Two blue light displays in a robot's nose shine through round holes in a black mask. Seen directly, each LED would be a harsh point; every hole should glow evenly.

- The part lies against the inside of the mask, whose inner face is curved in plan to a radius of 1,994 mm and upright.
- From the middle of the nose: each display's holes are centred 82 mm to the side, in 9 columns and 6 rows at 14 mm pitch, each hole 9 mm across.
- A depth camera looks out between the displays through a mask opening 22 mm wide and 76 mm high. Nothing may stand in its view.
- The display boards' front faces are 12.4 mm behind the mask's inner face at the middle, and about 7 mm at the outer ends.
- No load; dry, indoors.
- One per robot, 300 a year.

One sheet can serve both displays, which means one part to place and one colour across the nose. I use 2 mm translucent blue acrylic: it scatters the light and takes little of the depth in front of the boards.

The outermost holes reach 142.5 mm to the side and 39.5 mm up and down. A sheet of 294 by 88 mm therefore covers them all with a border of 4.5 mm, by which it can be taped to the mask.

In the middle it has the same 22 by 76 mm opening as the mask, so it stays out of the camera's view. The nearest light holes begin 21.5 mm from the middle, which leaves a 10.5 mm strip beside the opening.

The curve is shallow, only about 5 mm deep over the width, and goes one way. The sheet is cut flat and then formed hot over a buck, so it lies against the mask without springing off its tape.

The part in CadQuery (millimetres):

```python
"""Diffuser, in its place in the robot: X forward, Y left, Z up, origin on the floor under the axle.
The middle of the camera's opening, on the mask's inner face, is at (310, 0, 417)."""

import math
import cadquery as cq

NOSE, HALF, SKIN = 316, 235, 4
NOSE_BOW, NOSE_R = 2000, 85
MASK_T = 2
DISPLAY_Y = 82
DISPLAY_Z = 417
DISPLAY_BOARD = (130, 88)


def polar(r, degrees, x=0, y=0):
    return x + r * math.cos(math.radians(degrees)), y + r * math.sin(math.radians(degrees))


def window(w, h, r):
    """A round-cornered block reaching back from the nose, centred on the display."""
    return (
        cq.Workplane("YZ", origin=(NOSE, 0, DISPLAY_Z))
        .rect(w, h)
        .extrude(-30)
        .edges("|X")
        .fillet(r)
    )


CORNER_Y = HALF - NOSE_R
BOW_ANGLE = math.degrees(math.asin(CORNER_Y / (NOSE_BOW - NOSE_R)))
CAMERA_WINDOW = (22, 76, 8)


def bow(inset, t):
    """The upright, bowed front wall of the body."""
    outer, inner = NOSE_BOW - inset, NOSE_BOW - inset - t
    x = NOSE - NOSE_BOW
    return (
        cq.Workplane("XY")
        .moveTo(*polar(outer, -BOW_ANGLE, x))
        .threePointArc((x + outer, 0), polar(outer, BOW_ANGLE, x))
        .lineTo(*polar(inner, BOW_ANGLE, x))
        .threePointArc((x + inner, 0), polar(inner, -BOW_ANGLE, x))
        .close()
        .extrude(2 * DISPLAY_Z)
    )


result = (
    bow(SKIN + MASK_T, MASK_T)
    .intersect(window(2 * DISPLAY_Y + DISPLAY_BOARD[0], DISPLAY_BOARD[1], 5))
    .cut(window(*CAMERA_WINDOW))
)
```
